- Job: drives a milling spindle by a toothed belt, at the same speed as the gearbox shaft beside it.
- Belt: round-tooth, 8 mm pitch, 62 mm wide, 912 mm long. The shafts are 296 mm apart. Side discs on the other pulley guide the belt.
- Datum: the top of the encoder wheel's hub, on which this part stands. A lock nut clamps it from above at 68 mm. The belt runs at 3 to 65 mm.
- Spindle: 75 mm diameter, with two opposite keys 14 mm wide. They stand 3.5 mm proud, from 2 to 52 mm up, with round ends.
- Load: 460 N m for short spells; up to 7,500 rpm.
- Dry, under the head's cover.
- Yearly need: 40.

Equal speed means equal pulleys, and the belt's length then fixes the teeth: (912 - 2 x 296) / 8 = 40. The pitch diameter is 101.9 mm, and the belt runs at 40 m/s at full speed.

For 40 a year it is turned from C45 bar, with no special blank. The 40 grooves have the standard 8M form, 3.5 mm deep with rounded floors and tips. They run straight through, because the other pulley's discs already guide the belt. The width of 68 mm fills the space under the nut and leaves 3 mm on each side of the belt.

Two keyways share the torque and keep the balance. Each key passes on 460 / 0.0375 / 2 = 6.1 kN, which is 49 N/mm² on its 3.5 x 36 mm flank. Between a keyway's corner and the nearest groove just under 5 mm of steel remains. The keyways run the full length, so they can be broached.

The model, in build123d:

```python
"""Spindle pulley."""

import math
from build123d import *

UP = (0, 0, 1)
RIGHT = (1, 0, 0)
BACK = (0, 1, 0)
BOTH = (1, -1)
CUT = Mode.SUBTRACT
SKETCH_PLANES = {"X": (Plane.YZ, RIGHT), "Y": (Plane.XZ, BACK), "Z": (Plane.XY, UP)}
TIGHT = 0.02  # clearance of the bore on the spindle, across the diameter
PULLEY_SEAT = 75
PULLEY_TEETH = 40
BELT_PITCH = 8
PULLEY_W = 68
GROOVE_DEEP = 3.5
GROOVE_R = 2.75
GROOVE_FLANK = 6
GROOVE_TIP_R = 1
PULLEY_R = PULLEY_TEETH * BELT_PITCH / (2 * math.pi) - 0.686
KEY_SIZE = (14, 9)
KEY_DEPTH = 5.5


def pair(half, middle=0):
    return (middle - half, middle + half)


def polar(radius, angle, centre=(0, 0)):
    return (centre[0] + radius * math.cos(math.radians(angle)), centre[1] + radius * math.sin(math.radians(angle)))


def tan(angle):
    return math.tan(math.radians(angle))


def oblong(u0, u1, v0, v1, r=0):
    return [(u0, v0, r), (u1, v0, r), (u1, v1, r), (u0, v1, r)]


def outline(points):
    """A sketch through corners (u, v) or (u, v, radius)."""
    corners = []
    for before, here, after in zip(points[-1:] + points[:-1], points, points[1:] + points[:1]):
        p, r = Vector(here[:2]), here[2] if len(here) > 2 else 0
        a, b = (Vector(before[:2]) - p).normalized(), (Vector(after[:2]) - p).normalized()
        half = math.radians(a.get_angle(b)) / 2
        corners.append([p + a * (r / math.tan(half)), p + (a + b).normalized() * (r / math.sin(half) - r), p + b * (r / math.tan(half))] if r else [p])
    edges = []
    for corner, following in zip(corners, corners[1:] + corners[:1]):
        if len(corner) == 3:
            edges.append(Edge.make_three_point_arc(*corner))
        if (corner[-1] - following[0]).length > 1e-6:
            edges.append(Edge.make_line(corner[-1], following[0]))
    return Face(Wire(edges))


def extrusion(axis, points, start, end):
    plane, way = SKETCH_PLANES[axis]
    return Solid.extrude(Pos(Vector(way) * start) * plane.location * outline(points), Vector(way) * (end - start))


def prism(axis, points, *spans, mode=Mode.ADD):
    """Extrudes an outline along X (y, z), Y (x, z) or Z (x, y) over each span (from, to)."""
    add([extrusion(axis, points, *span) for span in spans], mode=mode)


def blocks(*extents, r=0, axis="Z", mode=Mode.ADD):
    """Boxes (x0, x1, y0, y1, z0, z1), their edges along the axis rounded by r."""
    k = 2 * "XYZ".index(axis)
    add([extrusion(axis, oblong(*e[:k], *e[k + 2:], r), *e[k:k + 2]) for e in extents], mode=mode)


def turned(profile, mode=Mode.ADD):
    """Revolves (radius, z) about Z."""
    add(Solid.revolve(Plane.XZ.location * outline(profile), 360, Axis.Z), mode=mode)


def chamfered_steps(start, steps, lead, outward):
    """(radius, z) along steps (diameter, up to z); each edge that stands proud is chamfered, but not the edges of a groove."""
    sizes, profile = [-math.inf, -math.inf, *(outward * d for d, _ in steps), -math.inf, -math.inf], []
    for k, ((d, end), z) in enumerate(zip(steps, [start, *(end for _, end in steps)]), 2):
        beside = [sizes[k + s] if sizes[k + s] > sizes[k] else max(sizes[k + s], sizes[k + 2 * s]) for s in (-1, 1)]
        first, last = (min(lead, round((sizes[k] - other) / 4, 1)) if sizes[k] - other > 1 else 0 for other in beside)
        profile += dict.fromkeys([(d / 2 - outward * first, z), (d / 2, z + first), (d / 2, end - last), (d / 2 - outward * last, end)])
    return profile


def bores(start, *steps, lead=0.5, floor=0):
    """A stepped bore along Z with a lead-in at each mouth. floor: -1 if it is blind at its start, 1 at its end."""
    profile = chamfered_steps(start, steps, lead, -1)
    if floor:
        profile = [(steps[0][0] / 2, start), *profile[2:]] if floor < 0 else [*profile[:-2], (steps[-1][0] / 2, steps[-1][1])]
    turned([(0, start), *profile, (0, steps[-1][1])], CUT)


def keyway_top(bore):
    return bore / 2 + KEY_SIZE[1] - KEY_DEPTH + 0.3


def belt_grooves():
    """A pulley's outline: each groove has a round floor, flanks that open, and rounded tips."""
    apex = PULLEY_R - GROOVE_DEEP + GROOVE_R - GROOVE_R / math.sin(math.radians(GROOVE_FLANK))
    mouth = math.degrees((PULLEY_R - apex) * tan(GROOVE_FLANK) / PULLEY_R)
    groove = ((PULLEY_R, -mouth, GROOVE_TIP_R), (apex, 0, GROOVE_R), (PULLEY_R, mouth, GROOVE_TIP_R))
    return [(*polar(radius, 360 * k / PULLEY_TEETH + turn), r) for k in range(PULLEY_TEETH) for radius, turn, r in groove]


bore = PULLEY_SEAT
sides = BOTH

with BuildPart() as pulley:
    prism("Z", belt_grooves(), (0, PULLEY_W))
    bores(0, (bore + TIGHT, PULLEY_W))
    blocks(*((0, side * keyway_top(bore), *pair(KEY_SIZE[0] / 2), 0, PULLEY_W) for side in sides), mode=CUT)

result = pulley.part
```
